- First link of a cord-coupled prosthetic finger, from the knuckle hinge (datum) to the middle hinge, 25 mm ahead.
- Knuckle: a fork 11 mm wide inside, with a 4 mm pin. A fixed drum, 4 mm wide and 5.7 mm in radius, stands in its middle. The fork's stops meet this link's top, 5.8 mm above the axis, when straight and its underside, 6.5 mm below, when closed.
- Middle hinge: the next link's hub is 10.4 mm wide, radius 5 mm, on a 3 × 18 mm dowel, knurled to 3.1 mm at one end, that this link must grip. A horn near the hub's middle, 2.7 mm wide and 7 mm in radius, carries the elastic. The next link's stop faces arrive at 60° above forward when straight and 108° below when closed.
- Knuckle cord, 0.8 mm, 107 N: over the knuckle and under the middle hinge, 5.4 mm from each axis.
- Tip cord, 74 N: starts here in a 3.6 × 4.5 mm cup, 1.5 mm off centre, and leaves forward over the middle hinge at 3.6 mm.
- An elastic runs along the back.
- Twist: 1.04 N m. Width: 20 mm at most.
- Warm, damp skin. Ten a year.

The twist decides the two ends. At the knuckle the hub is 10.4 mm wide, 0.3 mm clear of the fork each side, and a 4.6 mm groove splits it round the fixed drum. At the middle hinge two cheeks straddle an 11 mm gap. At 17 mm overall each is 3 mm thick, and the twist presses the dowel on it with 1,040 / 14 = 74 N. The cords add up to (107 + 74) / 2 = 91 N. That makes 165 N at most, about 20 MPa on the 2.7 mm behind the bore's lead-in, under half of the 45 MPa or so at which PETG yields.

I print it in PETG on its palm side with the fork upright, so bending runs along the layers. The hub's bore is then drilled to 4.05 mm to run, and the cheeks reamed to 3.0 mm, so that the dowel's 3.1 mm knurl bites into one of them.

The cords share the groove. The tip cord rises from its cup, whose pocket opens towards the palm, and turns forward over a round crest of 3 mm radius. The crest spans the whole groove and so ties its two walls together against the twist. The knuckle cord passes beneath it through a way 2.6 × 1.6 mm. Shoulders on the cheeks meet the next link's stop faces.

The model, in build123d:

```python
"""First segment. Split hub at the knuckle, two round cheeks at the middle hinge, an open cord groove between them."""

import math
from build123d import *

FIRST_LENGTH = 25
WIDTH = 17
MIDDLE_RANGE = 90
TIP_RANGE = 60
DROOP = 20  # the first segment slopes down to the line of the stump when the finger is straight
SIDE_GAP = 0.3
RIM_GAP = 0.4
LEAD_IN, WALL = 0.4, 2
PIN_RUN_D = 4.05
DOWEL_D = 3
BORE_LEAD_IN = 0.3
EYE_R = 5  # the cheeks between their stop shoulders, and the middle segment's hub
SEAT_R = EYE_R + RIM_GAP
MIDDLE_SLOT = 4.6
MIDDLE_FORK = 11
REAR_LIP, REAR_HEEL = 40, -38  # angles of the middle segment's stop faces about the middle hinge
CORD_D = 0.8
LANE, POCKET_D, POCKET_REACH = 1.6, 3.8, 12  # all cord ways and pockets are printed
DRUM_R, DRUM_RIM_R = EYE_R, 5.7
CORD_R = DRUM_R + CORD_D / 2  # of the knuckle cord at both its hinges, and of the tip cord at the tip hinge
TIP_CORD_R = CORD_R * TIP_RANGE / MIDDLE_RANGE  # at the middle hinge
SMALL_DRUM_R = TIP_CORD_R - CORD_D / 2  # the tip cord's at the middle hinge, and the elastic's at the knuckle
TIP_CORD_Y = 1.5
BASE_WIDTH = 15
BAY_WIDTH = BASE_WIDTH - 2 * WALL
HUB_R, NECK_TOP = 6.5, 5.8
HUB_WIDTH = BAY_WIDTH - 2 * SIDE_GAP
SHOULDER_X, SHOULDER_WIDTH, SHOULDER_R = 12.5, 15, 2
CHEEK_R, CHEEK_EDGE, CHEEK_CORNER, CHEEK_BLEND = 9.5, 1.5, 2, 2
SEAM_ANGLE, SEAM_DEPTH = 100, 0.25  # a fine seam across the cheeks
WEB_REAR, WEB_FRONT = DRUM_RIM_R + RIM_GAP, 17.5
HUB_BEVEL = (90, 255)  # the arc over which the elastic and the base's drum enter the hub's groove
CREST_X, CREST_TOP, CREST_R = 13, 4.2, 3  # the tip cord comes up out of the web over this round crest
CREST_WAY = 2.6  # width of the knuckle cord's way under the crest
TIP_CUP_Z = -1.8
FAR = 40
FROM_BASE = (Align.CENTER, Align.CENTER, Align.MIN)
AXIS = (0, 0)
MIDDLE_AXIS = (FIRST_LENGTH, 0)


def polar(r, angle, at=AXIS):
    return at[0] + r * math.cos(math.radians(angle)), at[1] + r * math.sin(math.radians(angle))


def run_to(point, slope, x=None, z=None):
    """Where a line from the point, at that slope, reaches x or z."""
    rate = math.tan(math.radians(slope))
    return (x, point[1] + (x - point[0]) * rate) if z is None else (point[0] + (z - point[1]) / rate, z)


def tangent(a, ra, b, rb):
    """Slope of a cord from drum a to drum b; a radius is negative where it passes underneath."""
    return math.degrees(math.atan2(b[1] - a[1], b[0] - a[0]) + math.asin((rb - ra) / math.dist(a, b)))


def over(r, slope, at=AXIS):
    """Where a cord at that slope touches such a drum."""
    return polar(r, slope + 90, at)


def at_y(point, y):
    return Vector(point[0], y, point[1])


def facing(point, y, slope):
    """Plane at that point, with its normal at that slope."""
    return Plane(at_y(point, y), x_dir=(0, 1, 0), z_dir=at_y(polar(1, slope), 0))


CORD_SLOPE = tangent(AXIS, CORD_R, MIDDLE_AXIS, -CORD_R)
CREST, CREST_CORD_R = (CREST_X, CREST_TOP - CREST_R), CREST_R + CORD_D / 2
TIP_CORD_START = (CREST_X - CREST_CORD_R, TIP_CUP_Z)
FIRST_CUP = facing(TIP_CORD_START, TIP_CORD_Y, -90)


def side(y=0):
    """Plane of a side view at y; its normal points to -Y."""
    return Plane.XZ.offset(-y)


def outline(*corners, mode=Mode.ADD):
    """A polygon, whichever way round it is listed."""
    area = sum(a[0] * b[1] - a[1] * b[0] for a, b in zip(corners, corners[1:] + corners[:1]))
    Polygon(*(corners if area > 0 else corners[::-1]), align=None, mode=mode)


def sector(centre, start, end, mode=Mode.ADD):
    outline(centre, *(polar(FAR / 2, start + (end - start) * k / 6, centre) for k in range(7)), mode=mode)


def disc(centre, r, seam=180, mode=Mode.ADD):
    """A circle that starts and ends at the angle seam."""
    with Locations(Location(centre, seam)):
        Circle(r, mode=mode)


def nearest(sketch, corner):
    return min(sketch.vertices(), key=lambda v: math.dist((v.X, v.Y), corner))


def round_off(sketch, corner, radius):
    fillet(nearest(sketch, corner), radius)


def drill(start, end, d):
    with Locations(Plane(start, z_dir=end - start)):
        Cylinder(d / 2, (end - start).length, align=FROM_BASE, mode=Mode.SUBTRACT)


def pocket(seat, d, depth):
    """Round room ahead of a seat, or behind it if the depth is negative."""
    drill(seat.origin, seat.offset(depth).origin, d)


def hinge_bore(centre, d, width):
    """A cross bore with a lead-in at both mouths."""
    for way in (1, -1):
        with Locations(Plane(at_y(centre, way * width / 2), z_dir=(0, way, 0))):
            CounterSinkHole(d / 2, d / 2 + BORE_LEAD_IN, depth=width, counter_sink_angle=90)


def fork_lead_in(centre, slot, start, end, r=EYE_R):
    """Bevels both edges of a slot in a round eye, between two angles."""
    way = at_y(polar(1, start), 0)
    with BuildSketch(Plane(at_y(centre, 0), x_dir=way, z_dir=way.cross(Vector(0, 1, 0)))) as bevel:
        outline((r - LEAD_IN, -slot / 2), (r + LEAD_IN, -slot / 2 - 2 * LEAD_IN), (r + LEAD_IN, slot / 2 + 2 * LEAD_IN), (r - LEAD_IN, slot / 2))
    revolve(bevel.sketch, Axis(at_y(centre, 0), (0, -1, 0)), end - start, mode=Mode.SUBTRACT)


def barrel_plan(rear, widest, front, end_width):
    """Plan of a link whose flanks are arcs: WIDTH at widest, end_width at the farther end."""
    reach, fall = max(widest - rear, front - widest), (WIDTH - end_width) / 2
    r = (reach ** 2 + fall ** 2) / (2 * fall)
    with BuildSketch() as plan:
        with Locations(((rear + front) / 2, 0)):
            Rectangle(front - rear + 2, FAR)
        for way in (1, -1):
            disc((widest, way * (WIDTH / 2 - r)), r, -90 * way, Mode.INTERSECT)
    return plan.sketch


def flank_edges(part):
    flanks = part.faces().sort_by(Axis.Y)
    return flanks[0].edges() + flanks[-1].edges()


straight, closed = REAR_LIP + DROOP, REAR_HEEL + DROOP - MIDDLE_RANGE
with BuildPart() as first:
    # Cheeks; the middle segment swings between their two stop shoulders
    with BuildSketch(side()) as profile:
        disc(MIDDLE_AXIS, CHEEK_R, 0)
        outline((SHOULDER_X, -HUB_R), (FIRST_LENGTH, -HUB_R), (FIRST_LENGTH, NECK_TOP), (SHOULDER_X, NECK_TOP))
        outline((0, -HUB_R), (0, -FAR), (FAR, -FAR), (FAR, -HUB_R), mode=Mode.SUBTRACT)
        sector(MIDDLE_AXIS, closed, straight, Mode.SUBTRACT)
        disc(MIDDLE_AXIS, EYE_R)
        round_off(profile, polar(CHEEK_R, straight, MIDDLE_AXIS), CHEEK_CORNER)
        round_off(profile, (FIRST_LENGTH - math.sqrt(CHEEK_R ** 2 - NECK_TOP ** 2), NECK_TOP), CHEEK_BLEND)
        round_off(profile, (SHOULDER_X, NECK_TOP), SHOULDER_R)
    extrude(amount=WIDTH, both=True)
    extrude(barrel_plan(SHOULDER_X, FIRST_LENGTH, FIRST_LENGTH + CHEEK_R, SHOULDER_WIDTH), amount=FAR, both=True, mode=Mode.INTERSECT)
    fillet([e for e in flank_edges(first) if e.center().Z > EYE_R - 1], CHEEK_EDGE)
    with BuildSketch(side()):
        with Locations(Location(polar(CHEEK_R, SEAM_ANGLE, MIDDLE_AXIS), SEAM_ANGLE)):
            RegularPolygon(SEAM_DEPTH, 4)
    extrude(amount=WIDTH, both=True, mode=Mode.SUBTRACT)
    # Hub and neck, which lie in the fork of the base
    with BuildSketch(side()):
        disc(AXIS, HUB_R, 0)
        outline((0, -HUB_R), (SHOULDER_X + SHOULDER_R, -HUB_R), (SHOULDER_X + SHOULDER_R, NECK_TOP), (0, NECK_TOP))
    neck = extrude(amount=HUB_WIDTH / 2, both=True, mode=Mode.PRIVATE)
    add(neck.chamfer(SIDE_GAP, None, [e for e in flank_edges(neck) if e.center().X < 0]))
    # The groove leaves a web, which stays clear under the knuckle cord
    floor = over(CORD_R - LANE / 2, CORD_SLOPE)
    with BuildSketch(side()):
        Rectangle(2 * FAR, FAR)
        outline((WEB_REAR, -HUB_R), (WEB_FRONT, -HUB_R), run_to(floor, CORD_SLOPE, x=WEB_FRONT), run_to(floor, CORD_SLOPE, x=WEB_REAR), mode=Mode.SUBTRACT)
    extrude(amount=MIDDLE_SLOT / 2, both=True, mode=Mode.SUBTRACT)
    # The tip cord's crest bridges the knuckle cord and ties both walls together against the twist
    rear, roof = CREST_X - CREST_R, over(CORD_R + LANE / 2, CORD_SLOPE)
    with BuildSketch(side(MIDDLE_SLOT / 2)):
        disc(CREST, CREST_R, -90)
        outline((rear, CREST[1]), (rear, -HUB_R), (WEB_FRONT, -HUB_R), (WEB_FRONT, SMALL_DRUM_R), (CREST_X, CREST_TOP))
    extrude(amount=MIDDLE_SLOT)
    with BuildSketch(side(CREST_WAY - MIDDLE_SLOT / 2)):
        outline(*(run_to(line, CORD_SLOPE, x=x) for line, x in ((floor, rear), (floor, WEB_FRONT), (roof, WEB_FRONT), (roof, rear))))
    extrude(amount=CREST_WAY, mode=Mode.SUBTRACT)
    # The tip cord's way down through the web, and the pocket of its cup
    with BuildSketch(side(TIP_CORD_Y)):
        outline((rear, TIP_CUP_Z), (rear, CREST_TOP), (rear - LANE, CREST_TOP), (rear - LANE, TIP_CUP_Z))
    extrude(amount=LANE / 2, both=True, mode=Mode.SUBTRACT)
    pocket(FIRST_CUP, POCKET_D, POCKET_REACH)
    # Room for the middle segment's hub, under the crowns of the cheeks and open toward the palm
    with BuildSketch(side()):
        disc(MIDDLE_AXIS, SEAT_R, 0)
        with Locations(MIDDLE_AXIS):
            Rectangle(2 * SEAT_R, FAR, align=(Align.CENTER, Align.MAX))
    extrude(amount=MIDDLE_FORK / 2, both=True, mode=Mode.SUBTRACT)
    fork_lead_in(MIDDLE_AXIS, MIDDLE_FORK, closed, straight)
    fork_lead_in(AXIS, MIDDLE_SLOT, *HUB_BEVEL, HUB_R)
    hinge_bore(AXIS, PIN_RUN_D, HUB_WIDTH)
    hinge_bore(MIDDLE_AXIS, DOWEL_D, WIDTH)

result = first.part
```
